Motor pinion for a toy's gearbox, two per toy, 200,000 a year. It sits on a knurled 2 mm shaft that stands 9 mm out of the motor's front face, which is the datum. A bearing boss covers the first 1.6 mm.

It drives an acetal wheel of 36 teeth, module 0.5, 20° pressure angle, profile shift −0.35. The wheel lies from 2.7 to 5.7 mm, on a centre distance of 11.5 mm, and the stage must reduce by 3.6. At assembly the motor goes in with its pinion on, through a 6.3 mm bore.

The motor runs at up to 13,000 rpm on 3.7 V, and its current limit holds the torque to 1.8 mN m. The gears run in silicone grease. Noise matters, because the toy is used in the living room.

A reduction of 3.6 from 36 teeth asks for ten teeth. At 20° so few teeth are undercut, so I shift the profile by +0.35, which the wheel's −0.35 balances at the standard centre distance. A tip diameter of 6.25 mm would be too much for the 6.3 mm bore: the press fit spreads the teeth by about 0.04 mm, and nylon swells by about 0.5% in room air, another 0.03 mm, which makes 6.32 mm. So the tip diameter is 6.1 mm as moulded, which grows to 6.17 mm and leaves 0.13 mm of play in the bore; the contact ratio falls only from 1.39 to 1.31.

The tooth load is only 1.8 mN m / 2.5 mm = 0.7 N, so strength does not decide the material. I take nylon because it runs quietly and wears well against acetal. It is injection moulded. To run quietly, its flanks are true involutes; one arc for each would stray by up to 0.016 mm. I ask the wheel's designer for true involutes too, as one arc would be 0.01 mm off there.

The bore is 1.94 mm, a press fit of 0.06 mm on the knurled shaft, with no key or glue. Between bore and tooth root 1.1 mm of wall remains to hold that grip. The pinion is 4.2 mm long and overlaps the wheel by 0.6 mm at each side, so small errors in pressing it on do no harm.

CAD program (build123d, mm):

```python
"""Pinion. Z runs out along the motor's shaft, and the motor's front face is at Z = 9.1."""

import math
from collections import namedtuple
from build123d import *

PIN_D = 2
Stage = namedtuple("Stage", "module teeth face back end")  # a wheel, its two faces, and the end of the pinion that is moulded on it
STAGES = [Stage(0.5, 36, 14.8, 11.8, 7.3), Stage(0.5, 32, 10.7, 8, 0), Stage(0.5, 32, 3.6, 0.6, -4.8), Stage(0.6, 33, -0.4, -4.4, -9.3),
          Stage(0.8, 30, -4.9, -9.1, None)]  # this pinion drives the first
PINION_TEETH = 10
BACKLASH = 0.05
SHIFT = 0.35
TIP_D = 6.1  # grows to 6.17 on the shaft and in room air, and must pass a bore of 6.3
PINION_LEVELS = (15.4, 11.2)
PRESS = 0.06
CASE_HALF = 17.5


def polar(origin, radius, angle):
    return origin[0] + radius * math.cos(math.radians(angle)), origin[1] + radius * math.sin(math.radians(angle))


def gear_outline(teeth, shift, module):
    """Involute teeth of 20 degrees, radial under the base circle; the first one points along X."""
    pitch, angle = module * teeth / 2, math.radians(20)
    base, root, tip = pitch * math.cos(angle), pitch - module * (1.25 - shift), TIP_D / 2

    def half(radius):
        roll = math.acos(min(base / radius, 1))
        thick = module * (math.pi / 2 + 2 * shift * math.tan(angle)) - BACKLASH
        return math.degrees(thick / (2 * pitch) + math.tan(angle) - angle - math.tan(roll) + roll)

    radii, edges = (root, *(base + (tip - base) * (k / 8) ** 2 for k in range(9))), []  # closest at the base, where the involute bends most
    for k in range(teeth):
        up, down, on = ([polar((0, 0), r, 360 * n / teeth + way * half(r)) for r in radii] for n, way in ((k, -1), (k, 1), (k + 1, -1)))
        edges += [Edge.make_line(*up[:2]), Edge.make_spline(up[1:]), Edge.make_line(up[-1], down[-1]), Edge.make_spline(down[:0:-1]),
                  Edge.make_line(*down[1::-1]), Edge.make_line(down[0], on[0])]
    return Face(Wire(edges))


def between(face, start, end):
    return Solid.extrude(Pos(0, 0, start) * face, (0, 0, end - start))


with BuildPart() as pinion:
    add(between(gear_outline(PINION_TEETH, SHIFT, STAGES[0].module), *PINION_LEVELS))
    Hole((PIN_D - PRESS) / 2, CASE_HALF)

result = pinion.part
```
